- Takes the pull off eleven valve cables before it reaches their plugs on a circuit board. Two a year.
- Datum: deck surface z = 0; y = 0 is the line of two M6 screws at x = ±100.
- Board: its top is at z = 8.6 and its near edge at y = -9.5. The eleven cable sockets stand at y = -18.5, every 17 mm from x = -85 to +85.
- Cables: 4.5 mm round jackets. They come over from behind and drop straight down into their sockets.
- Loads: a hand tugging at one cable.
- Each cable must go in and out singly, without tools, and fingers must reach its plug.

The cables have to be held right above their sockets, while the only fixing points lie behind the board. So the comb is a foot, an upright wall and a shelf that reaches forward over the sockets.

The foot is 16 mm wide and ends 1.5 mm short of the board. The shelf's underside is 21 mm above the board, which leaves room for plugs and fingers. Wall and shelf are 4.5 mm thick, with sloped corners where they meet and at the foot.

Each seat is 4.2 mm across for a 4.5 mm jacket, so it squeezes the jacket by 0.3 mm. That alone doesn't surely hold a tug along the cable: jacket and printed seat can each be off by 0.2 mm, which uses up the squeeze, and the pull then reaches the plug. So each cable gets a 2.5 mm cable tie, drawn tight round its jacket right under the shelf, with its head to one side, clear of the mouth. The tie can't pass the seat, and it stays on the cable when that is taken out. Its head is 5 mm high, which leaves 16 mm between it and the board. The eleven ties are bought and fitted with the cables, so the program draws only the comb. The seat's mouth narrows to 3.4 mm, and the cable snaps through and stays. The mouth flares towards the front edge to lead the cable in.

In the snapping it is the soft jacket that gives, by 1.1 mm. The prongs between the seats are over 11 mm wide and about 6 mm long, so they hardly bend, and nylon is tough enough to survive it. Printed in powder, the overhanging shelf needs no supports, and two a year need no tool.

CAD program (build123d, mm):

```python
"""Cable comb. Stands on the line of its two screws and reaches over the board's sockets."""

from build123d import *

CLEAR = {4: 4.5, 6: 6.6}
RAIL_Y = 47.5  # the screws' line lies at y = -47.5 in the deck's own frame, in which BOARD_AT gives the board's middle
BOARD_AT = (-30, -84)
BOARD_SOCKETS, SOCKET_Y = [17 * k for k in range(-5, 6)], 18  # one for each valve cable, from the board's middle
COMB_SEAT = 4.2  # it guides the jacket; a cable tie on the jacket, right under the shelf, takes a tug along the cable
COMB_MOUTH = 3.4
COMB_L, COMB_BOLT_X, COMB_FOOT_W, COMB_T, COMB_H, COMB_REACH = 184, 100, 16, 4.5, 34, 22.5

seat_y = BOARD_AT[1] + SOCKET_Y + RAIL_Y
with BuildPart() as comb:
    with BuildSketch():
        SlotCenterToCenter(2 * COMB_BOLT_X, COMB_FOOT_W)
        with GridLocations(2 * COMB_BOLT_X, 0, 2, 1):
            Circle(CLEAR[6] / 2, mode=Mode.SUBTRACT)
    extrude(amount=COMB_T)
    with BuildSketch(Plane.YZ):
        front, shelf = -COMB_FOOT_W / 2, COMB_H - COMB_T
        Polygon((front, COMB_T), (front + 2 * COMB_T, COMB_T), (front + COMB_T, 2 * COMB_T), (front + COMB_T, COMB_H), (-COMB_REACH, COMB_H), (-COMB_REACH, shelf), (front - COMB_T, shelf), (front, shelf - COMB_T), align=None)
    extrude(amount=COMB_L / 2, both=True)
    with BuildSketch(Plane.XY.offset(COMB_H)):
        with Locations(*[(x, seat_y) for x in BOARD_SOCKETS]):
            Circle(COMB_SEAT / 2)
            mouth = [(COMB_MOUTH / 2, 0), (COMB_MOUTH / 2, -2), (COMB_MOUTH / 2 + 1.5, -5)]
            Polygon(*mouth[::-1], *[(-x, y) for x, y in mouth], align=None)
    extrude(amount=-COMB_T, mode=Mode.SUBTRACT)

result = comb.part
```
